- End ring that joins a metal bellows to a rocking stem and keeps the joint vacuum-tight. The ring moves with the stem.
- Datum: front face of the block clamped on the stem, against which the ring sits.
- Stem, going forward: 34.96 mm diameter up to 1.2 mm, then a step and lead-in to 36.96 mm, which runs from 2.8 to 7.5 mm. The ring goes on over the thinner end.
- Bellows: welded foil 0.1 mm thick, 59 mm outside, 39 inside, starting 7 mm ahead of the datum.
- Seal: O-ring 36.5 x 2.
- Two arms of the block pass the ring, 61.8 mm apart.
- Vacuum inside the bellows, 1e-7 mbar; air outside. The atmosphere pushes ring and stem forward with 190 N together, on the bellows' mean diameter of 49 mm; 82 N of this falls on the ring, outside the 36.96 mm part of the stem.
- Up to 120 °C, one million cycles, no grease on the vacuum side. Yearly need: 300.

Foil 0.1 mm thick cannot be welded to a heavy rim: the rim would draw off the heat, and the foil would burn through first. The ring therefore ends in a lip 0.6 mm thick, which stands out from the 55 mm body to the bellows' 59 mm. It is turned from 316L, which welds cleanly and suits vacuum.

At the back, the bore narrows from 37 to 35 mm for the last 1.2 mm. This inner rim sits between the stem's step and the block, so the ring needs no screws. The ring's 82 N of air pressure pushes it against the step and shears it at 82/(π × 37 × 1.2), under 1 MPa.

The O-ring lies in a groove of 40 mm diameter, 2.7 mm wide. Fitted, its bore is 40 − 2 × 2 = 36 mm. It clears the 34.96 mm part of the stem by 0.5 mm a side and is squeezed only on the 36.96 mm part. Ring and stem move together, so nothing slides on the seal.

The model, in build123d:

```python
"""Bellows collar."""

from build123d import *

STEM_D = 35
SHOULDER = -10.8
LAND_D = 37
BLOCK_FACE = -12
BELLOWS_OD = 59
LIP_T = 0.6
NECK_D = 55
COLLAR_L, COLLAR_GROOVE = 7, (40, 2.9, 2.7)
UP = (Align.CENTER, Align.CENTER, Align.MIN)
DOWN = (Align.CENTER, Align.CENTER, Align.MAX)

d, start, width = COLLAR_GROOVE
with BuildPart() as collar:
    Cylinder(NECK_D / 2, COLLAR_L, align=UP)
    with Locations((0, 0, COLLAR_L)):
        Cylinder(BELLOWS_OD / 2, LIP_T, align=DOWN)  # weld lip
        CounterBoreHole(STEM_D / 2, LAND_D / 2, BLOCK_FACE + COLLAR_L - SHOULDER)
    with Locations((0, 0, start)):
        Cylinder(d / 2, width, align=UP, mode=Mode.SUBTRACT)

result = collar.part
```
